- Lets disinfectant out of the floor of a 16 L robot tank into a hand cock.
- The tank is rotomoulded HDPE, 4 mm thick, with a 12 mm hole. Datum: the tank's underside.
- A steel shelf, 1.9 mm thick, lies against that underside, with a 30 mm opening round the hole.
- The cock has a G1/4 male thread 9 mm long and an 8 mm bore. It seals with a ring in its shoulder, against the end of this part. Its 20 mm hexagon has to be turned by a spanner below the shelf.
- Loads: 2 N m when the cock is tightened, and about 2 N of valves hanging on it.
- No metal or glue in the liquid. Each tank has two, so 2,400 a year.

Without glue or metal, the joint to the tank has to be a weld, and HDPE welds only to its own kind. The outlet is therefore HDPE, and round, so that it can be spin welded. It is turned from bar.

A plug of 11.9 mm, 3 mm long, centres it in the tank's hole. The shoulder outside it, 20 mm across, is the weld face. At 2 N m the ring between 12 and 20 mm sees about 1.5 MPa in shear, small for HDPE.

The body is 20 mm long, which brings its end 18 mm below the shelf, where a spanner reaches the cock. The thread is G1/4, 10 mm deep for the 9 mm male end, with 3 mm more of core for the tap. The wall outside the thread is 3.4 mm. The flat end is the sealing face, and the 8 mm bore matches the cock.

CAD program (build123d, mm):

```python
"""Tank outlet. The tank's underside lies on z = 0, and z points down, out of the tank."""

from build123d import *

WALL = 3
G14 = 13.157
G14_CORE = 11.8
TAP_SPARE = 3
PORT_D = 20
PORT_BORE = 8
PORT_PILOT = 12
PORT_THREAD = 10
PORT_L = 20
UP = (Align.CENTER, Align.CENTER, Align.MIN)
DOWN = (Align.CENTER, Align.CENTER, Align.MAX)
length = PORT_L

with BuildPart() as boss:
    Cylinder(PORT_D / 2, length, align=UP)
    Cylinder(PORT_PILOT / 2 - 0.05, WALL, align=DOWN)
    Hole(PORT_BORE / 2)
    with Locations((0, 0, length)):
        Cylinder(G14 / 2, PORT_THREAD, align=DOWN, mode=Mode.SUBTRACT)  # G1/4
        Cylinder(G14_CORE / 2, PORT_THREAD + TAP_SPARE, align=DOWN, mode=Mode.SUBTRACT)

result = boss.part
```
